Hose, cord and hand tool of a portable compressor are stored behind this door, which the user opens with one finger. Take the hinge axis as datum, with u along it, v up the closed door and w outward. The recess to be covered has corners at (-17, 8.5), (122.5, 8.5), (167, 145.5) and (-36, 145.5), with its sill at w = 0 and the case's face at w = 5. Two hinge eyes of 4.2 mm bore and 14 mm length are centred at u = 2 and 104, each split by a 4.8 mm slot that runs from v = -7.3 to 14, and open outward through a 3.3 mm throat. At u = 64 the sill has a 22 mm wide opening with its upper rim at v = 153.2, and a finger dip in front of it. The sill is 2.5 mm thick. At (-26.5, 77) and (144.7, 77), on the recess's side edges, it is notched right through for tabs on the door: 16 mm along the edge and 6 mm inward from it. The door must open past 90 degrees and stay attached, open or shut. It lives in a car boot; 100,000 a year.

To save a hinge pin and a separate latch, the door is one polypropylene moulding. The panel is 2.5 mm thick, with a rim round it for stiffness.

Two lugs, 4 mm thick, carry pins 4 mm across and 12 long. Each pin has two flats, 3.4 mm apart, parallel to the panel. They snap through the 3.3 mm throats only when the door stands about square to the case. Shut, the full 4 mm lies across the throat and holds by 0.35 mm a side. That is a small hold, and a hard pull at 90 degrees takes the door off.

The catch is a U-shaped loop, 20 mm wide and 2 thick, that reaches 15 mm behind the hinge axis's level. Its length lets it bend. Two hooks catch 1.3 mm behind the rim, and a tab stands 4.5 mm proud of the face for a fingertip.

CAD program (CadQuery, mm):

```python
"""Door. About its hinge: the outer face at z = 5."""

import cadquery as cq


def outline(corners, inset=0):
    """A polygon of corners (x, y) or (x, y, radius), with its sides moved in by inset."""
    points = [cq.Vector(*corner[:2]) for corner in corners]
    face = cq.Face.makeFromWires(cq.Wire.makePolygon(points, close=True))
    for point, corner in zip(points, corners):
        if len(corner) == 3:
            vertex = min(face.Vertices(), key=lambda v: (v.Center() - point).Length)
            face = face.fillet2D(corner[2], [vertex])
    wire = face.outerWire()
    if inset:
        wire = wire.offset2D(-inset)[0]
    return cq.Sketch().face(wire)


def across(x, corners, width):
    """An outline in (y, z), drawn out to both sides of x."""
    return cq.Workplane("YZ", origin=(x, 0, 0)).placeSketch(outline(corners)).extrude(width / 2, both=True)


DOOR_PIN = 4
LUGS = (2, 104)
CATCH = 64
CATCH_RIM = 153.2
CATCH_HOOK = 1.3
PIN_FLATS = 3.4
CATCH_LOOP = [(143.6, 3.5), (143.9, -15, 3.8), (151.7, -15, 3.8), (152, 3.5)]
CATCH_GAP = [(145.6, 6), (145.9, -13, 1.8), (149.7, -13, 1.8), (150, 6)]
CATCH_TAB = [(150.1, 2), (151.9, 2), (152.1, 7.5, 1), (160, 7.5), (160, 9.5, 1), (150.3, 9.5, 2.5)]  # stands proud, for a fingertip
DOOR_TABS = [(-26.5, 77, 188), (144.7, 77, -18)]

edge = [(-16.7, 10.2, 8), (122.5, 10.2, 8), (166.3, 145, 9.5), (-35.4, 145, 9.5)]
door = cq.Workplane("XY", origin=(0, 0, 5)).placeSketch(outline(edge)).extrude(-4.8, taper=1)
door = door.cut(cq.Workplane("XY").placeSketch(outline(edge, 2)).extrude(2.5, taper=1))

for u in LUGS:
    lug = across(u, [(-5, 5, 4.9), (-5, -5, 4.9), (3, -5, 3), (17, 2.5), (17, 5)], 4)
    pin = (
        cq.Workplane("YZ", origin=(u, 0, 0))
        .circle(DOOR_PIN / 2)
        .extrude(6, both=True)
        .intersect(cq.Workplane("XY", origin=(u, 0, 0)).box(14, 6, PIN_FLATS))
    )
    door = door.union(lug).union(pin)

for u, v, a in DOOR_TABS:
    tab = (
        cq.Workplane("XY", origin=(u, v, -2.5))
        .transformed(rotate=(0, 0, a))
        .center(-1.55, 0)
        .rect(1.5, 14)
        .extrude(3.5)
    )
    door = door.union(tab)

door = door.union(across(CATCH, CATCH_LOOP, 20).cut(across(CATCH, CATCH_GAP, 20)))
door = door.union(across(CATCH, CATCH_TAB, 12))
for side in (-1, 1):
    hook = (
        cq.Workplane("YZ", origin=(CATCH + side * 6.5, 0, 0))
        .polyline([(151, -3), (151, -9.5), (151.7, -9.5), (CATCH_RIM + CATCH_HOOK, -3.6), (CATCH_RIM + CATCH_HOOK, -3)])
        .close()
        .extrude(side * 3.5)
    )
    door = door.union(hook)

result = door
```
